A slack 8 mm cable, the whip of an underwater vehicle's tether, runs fore and aft along the port side frame. It needs one fixed point to be tied to with cable ties, so that it cannot drift into a propeller.

The cable's centre lies 10 mm inboard of the frame's inner face and 34 mm above a 20 mm polypropylene deck. The part stands on that deck, inboard of the cable, within 60 mm of the frame and 60 mm along it. Only M6 × 30 screws from below, on 1.6 mm washers, may hold it, as nobody can reach a nut on top. A snag may pull the cable sideways with 100 N. It lives in fresh and sea water. Twelve a year.

A piece of 50 × 30 × 5 stainless angle, sawn 40 long, does this without a bend or a weld. Type 316 stands the sea.

The upright's back lies 14 from the frame, just where the 8 mm cable's inner side runs, so the ties pull the cable flat against it. Two 5.5 holes at 26 and 42 over the deck lie 8 below and 8 above the cable's centre, and a tie goes through both.

The foot points inboard, away from the cable. It is tapped M6 in two places, 22 apart. The screws reach 8.4 over the deck, so they fill the 5 mm of thread.

A pull of 100 N bends the upright at its root: 100 × 29 ÷ (40 × 5²/6) = 17 MPa, which is little for this steel. The edges are tumbled, so they do not cut the ties.

The part in build123d (millimetres):

```python
"""Whip cleat. It stands on the deck at z = 0; the upright's back is y = 0, 14 from the frame, and +y points inboard."""

from build123d import *

SIDES = (-1, 1)
CLEAR = {2: 2.4, 3: 3.4, 4: 4.5, 5: 5.5, 6: 6.6, 8: 9, 12: 13}
CLEAT_AT, CLEAT, CLEAT_T, CLEAT_SCREWS, CLEAT_TIES = (288, -246), (40, 30, 50), 5, 11, (26, 42)  # the angle that the tether's whip is tied to


def at(point, axis=(0, 0, 1), x=None):
    """A place at a point, with z along an axis."""
    return Plane(origin=point, z_dir=axis, x_dir=x).location


def drilled(places, d, depth=None):
    with Locations(*places):
        Hole(d / 2, depth)


CLEAT_HOLES = [(CLEAT_AT[0] + s * CLEAT_SCREWS, CLEAT_AT[1] + (CLEAT[1] + CLEAT_T) / 2) for s in SIDES]

length, foot, height = CLEAT
with BuildPart() as cleat:
    with BuildSketch(Plane.YZ):
        Polygon((0, 0), (foot, 0), (foot, CLEAT_T), (CLEAT_T, CLEAT_T), (CLEAT_T, height), (0, height), align=None)
    extrude(amount=length / 2, both=True)
    drilled([(x - CLEAT_AT[0], y - CLEAT_AT[1]) for x, y in CLEAT_HOLES], 6)  # M6
    drilled([at((0, 0, z), (0, -1, 0)) for z in CLEAT_TIES], CLEAR[5], CLEAT_T + 1)

result = cleat.part
```
